On each side of a mobile robot's chassis a rocker carries a drive wheel and a castor, and it turns on a 16 mm shoulder screw that enters a 4 mm steel web from outside. We need the part behind that web which takes the screw's M12 thread, 18 mm long, and the M10 thread, 16 mm long, of a stop screw 52 mm further back at the same height. The pivot carries 450 N at rest, of which the wheel's 330 N stands 51 mm outboard of the web; allow three times that for floor joints. Measured from the pivot, a cross web stands 30 mm ahead on the inside, a notch in the web begins 40 mm ahead and the floor plate lies 63 mm below. The hall is dry, and 120 are needed a year.

The 4 mm web alone would give the M12 screw little more than two turns of thread. A 12 mm pad gives it nearly seven, and the M10 stop eight. Steel S235 welds to the web, so both screws can be driven from outside with nobody holding a nut.

With the threefold shock the wheel tries to tip the screw with 3 × 330 N × 0.051 m = 50 N m. Its shoulder bears on the web 8 mm from the axis, so the thread is pulled with about 6.3 kN, or 75 MPa in an M12. The pad is 54 mm high and spreads that moment over the thin web.

One piece, 106 mm long, holds both threads and so fixes their 52 mm spacing, which sets the rocker's swing. It ends 27 mm from the pivot, 3 mm short of the cross web and 13 mm short of the notch. The 3 mm leave no room for a weld, so the pad is welded along its two long edges and that end stays bare. The outline is laser-cut with 20 mm corners, and the two holes are tapped through in a jig. As it is symmetrical about its long axis, the same pad serves left and right.

The model, in CadQuery:

```python
"""Pivot pad. Behind the side web: it takes the threads of pivot and stop, and spreads the wheel's moment.

x runs back from the drive wheel's axle and y up from the floor, so the pivot stands at (80, 168); z runs through the thickness.
"""

import cadquery as cq

PIVOT = (80, 168)
STOP_REACH = 52
PIVOT_PAD_W = 54
PIVOT_PAD_T = 12

STOP_AT = (PIVOT[0] + STOP_REACH, PIVOT[1])

# Threads are plain.
result = (
    cq.Workplane("XY")
    .center(PIVOT[0] + STOP_REACH / 2, PIVOT[1])
    .rect(STOP_REACH + PIVOT_PAD_W, PIVOT_PAD_W)
    .extrude(PIVOT_PAD_T)
    .edges("|Z")
    .fillet(20)
    .cut(cq.Workplane("XY").pushPoints([PIVOT]).circle(12 / 2).extrude(PIVOT_PAD_T))
    .cut(cq.Workplane("XY").pushPoints([STOP_AT]).circle(10 / 2).extrude(PIVOT_PAD_T))
)
```
